This part joins the tips of a small loader's two arms and holds the servo that tilts its bucket. Datum: the tilt axis; x forward, z up, y leftward from the middle, in mm, arms down.

- Arms: inner faces at y ±26. Each has a lug 6.4 long in x, 6 high and 9 inward, centred at x -5.2, z 26, with a 2 mm pilot along x at y ±21.5.
- Servo: case from z -6.1 to 16.7, x ±6.1, base at y -15.6, put in from the front. Its tabs rest on a face at y 0.9 and reach 4.7 past the case; 2 mm tapping screws at z -8.6 and 19.2.
- Lower stop: ledges with tops at z 20.9, y ±17 to ±25, x -10.5 to -5.5.
- Tracks: radius 21 about x -24.5, z 7.5, outward from y ±26, with 1.5 of side play.
- Bucket: flat back 11.5 ahead of the tilt axis, swinging about it from 8° backward to 120° forward and down. A pocket in it, 1.4 deep, clears the servo's lower tab only.
- Room: x -10 to 6.
- Servo torque: 0.18 N m.
- 50 a year.

The beam fills the space between the arms with 0.1 mm a side. It is 10.2 mm high, and its flat underside lands on both ledges, so the stop needs no further part. I print it in PLA on its rear face; pockets and cradle then rise from the bed.

Each end has a pocket that slips over the arm's lug from the front. The lug carries the load, and a screw through the 2.6 mm front wall only keeps it there.

Below the beam hangs a back plate 2.8 mm thick, with a post above and below the servo. The posts are 8 mm deep, which gives the tab screws their thread. The front stays open, so the servo can go in and out.

The lower post is bevelled underneath, where the bucket's back swings past. Its rear edge lies at x -9, z -7.4, which leaves 0.6 mm to the bucket at 120°. At z -8 it would miss the bucket by only 0.07 mm, which is less than a print's error, so it might rub. Over the whole swing the post keeps at least 0.4 mm.

At its rear the beam comes within 20.5 mm of the front axle, inside the track's path. With side play a track would rub on the corners, so both rear corners are chamfered by 3.5 mm.

The part in build123d (millimetres):

```python
"""Cross beam. Ties the arms together and cradles the tilt servo. The origin is on the tilt axis.."""

from build123d import *

FRONT = (1, 0, 0)
REAR = (-1, 0, 0)
LEFT = (0, 1, 0)
RIGHT = (0, -1, 0)
UP = (0, 0, 1)
SIDES = (-1, 1)  # right, left
PUSH = 0.2  # push fit, across
FLOAT = 0.2  # end play
CLEAR = 2.9
SMALL_PILOT = 1.6
PILOT_DEPTH = 7
LAYER = 0.2
SERVO_L = 22.8
SERVO_W = 12.2
SERVO_ENDS = (-SERVO_W / 2, SERVO_L - SERVO_W / 2)
TAB_UNDER = 16.5
TAB_T = 2.5
TAB_HOLES = (SERVO_ENDS[0] - 2.5, SERVO_ENDS[1] + 2.5)
ARM_IN = 26
TILT = (81.5, 13.5)
BEAM_X, BEAM_Z = (72.5, 82.1), (34.4, 44.6)
LUG_AT, LUG_W, LUG_H, LUG_L = (76.3, 39.5), 6.4, 6, 9
TILT_SERVO_Y, POST_L = -15.6, 8  # the servo's base
BEAM_RELIEF = 3.5


def less(point, origin):
    return (point[0] - origin[0], point[1] - origin[1])


def side(y):
    """The plane for a side profile at y."""
    return Plane.XZ.offset(-y)


def facing(point, way, along=None):
    """A place whose z points along way."""
    return Plane(origin=point, z_dir=way, x_dir=along).location


def block(x, y, z, mode=Mode.ADD):
    """A box between two x, two y and two z."""
    with Locations((sum(x) / 2, sum(y) / 2, sum(z) / 2)):
        Box(abs(x[1] - x[0]), abs(y[1] - y[0]), abs(z[1] - z[0]), mode=mode)


def bore(point, way, d, depth):
    """A hole that opens toward way."""
    with Locations(facing(point, way)):
        Cylinder(d / 2, depth, align=(Align.CENTER, Align.CENTER, Align.MAX), mode=Mode.SUBTRACT)


def bridge_steps(point, way, d, span, along=FRONT):
    """Where a hole starts in a printed ceiling that faces way: a slot and then a square, one layer each, so that every bead is a bridge."""
    with Locations(facing(point, way, along)):
        Box(span, d, LAYER, align=(Align.CENTER, Align.CENTER, Align.MAX), mode=Mode.SUBTRACT)
        Box(d, d, 2 * LAYER, align=(Align.CENTER, Align.CENTER, Align.MAX), mode=Mode.SUBTRACT)


LUG_Y = ARM_IN - LUG_L / 2

back, face = (x - TILT[0] for x in BEAM_X)
low, high = (z - TILT[1] for z in BEAM_Z)
lug, half, tab = less(LUG_AT, TILT), ARM_IN - FLOAT / 2, TILT_SERVO_Y + TAB_UNDER
under, over, behind = SERVO_ENDS[0] - PUSH, SERVO_ENDS[1] + PUSH, -SERVO_W / 2 - PUSH / 2
with BuildPart() as part:
    block((back, face), (-half, half), (low, high))
    chamfer(part.faces().sort_by(Axis.X)[0].edges().filter_by(Axis.Z), BEAM_RELIEF)
    block((back, face), (tab, tab + TAB_T + 3), (low, low + 1), Mode.SUBTRACT)
    block((back, behind), (TILT_SERVO_Y, tab), (under, low))
    with BuildSketch(side(tab)):
        Polygon((back, under), (back, -7.4), (-2, -10.9), (1.5, -10.9), (3.5, -9.5), (3.5, under), align=None)
        Polygon((back, over), (3, over), (3, low + 1), (face, low + 3), (back, low + 3), align=None)
    extrude(amount=POST_L, dir=RIGHT)
    for z in TAB_HOLES:
        bore((0, tab, z), LEFT, SMALL_PILOT, PILOT_DEPTH)
    for way in SIDES:
        block((back, lug[0] + LUG_W / 2), (way * (ARM_IN - LUG_L - PUSH), way * half), (lug[1] - (LUG_H + PUSH) / 2, lug[1] + (LUG_H + PUSH) / 2), Mode.SUBTRACT)
        bore((face, way * LUG_Y, lug[1]), FRONT, CLEAR, face - back)
        bridge_steps((lug[0] + LUG_W / 2, way * LUG_Y, lug[1]), REAR, CLEAR, LUG_H + PUSH, UP)

result = part.part
```
